Each end of a conveyor's free roller needs a part that centres a ball bearing in the roller's tube. The tube is aluminium, 48 mm outside and 44 mm inside; the bearing is 28 mm outside and 8 mm wide, its outer face lies 2 mm beyond the tube's end, and a 15 mm shaft stands still behind it. The belt loads each end with 200 N and may run over the joint, the roller turns slowly in dry air, and two are needed a year.

This is a stepped ring that joins tube and bearing, so I turn it from aluminium bar: the spigot in the first chucking, the bearing seat in the second.

The 43.9 mm spigot leaves 0.05 mm all round for adhesive in the 44 mm tube. It is 12 mm long. The belt pulls across the roller, so its 200 N bear on the spigot's projected area of 43.9 × 12 = 527 mm², which makes 0.38 MPa on average in the adhesive. A 2 mm flange stops against the tube's end. It has the tube's own 48 mm diameter, so the belt finds no step.

The seat is 27.98 mm, a press fit for the outer ring, and 8 mm deep, so the bearing finishes flush with the flange. Behind it the bore narrows to 24 mm. That gives the ring a 2 mm shoulder and clears the standing shaft by 4.5 mm.

CAD program (build123d, mm):

```python
"""Idler plug. z = 0 is the flange's outer face, 2 mm beyond the tube's end; the spigot points to -z."""

from build123d import *

LEAD_IN = 0.5
ROLLER_D = 48
IDLER_WALL = 2
PLUG_L = 14
PLUG_FLANGE = 2
PLUG_BORE = 24
GLUE_GAP = 0.1
IDLER_OD = 28
IDLER_W = 8
IDLER_SEAT = IDLER_OD - 0.02  # N7


def outline(points, plane=Plane.XY, corner=0):
    with BuildSketch(plane) as sketch:
        Polygon(*points, align=None)
        if corner:
            fillet(sketch.vertices(), corner)
    return sketch.sketch


def lathe(profile, mode=Mode.ADD):
    """Revolves (diameter, z) corners about Z; a third number chamfers that corner."""
    points = []
    for before, (d, z, *edge), after in zip(profile[-1:] + profile, profile, profile[1:] + profile):
        here = Vector(d / 2, z)
        points += [here + (Vector(p[0] / 2, p[1]) - here).normalized() * edge[0] for p in (before, after)] if edge else [here]
    revolve(outline(points, Plane.XZ), Axis.Z, mode=mode)


body = ROLLER_D - 2 * IDLER_WALL - GLUE_GAP
with BuildPart() as plug:
    lathe([(IDLER_SEAT, 0, LEAD_IN), (ROLLER_D, 0), (ROLLER_D, -PLUG_FLANGE), (body, -PLUG_FLANGE), (body, -PLUG_L, LEAD_IN),
           (PLUG_BORE, -PLUG_L), (PLUG_BORE, -IDLER_W), (IDLER_SEAT, -IDLER_W)])

result = plug.part
```
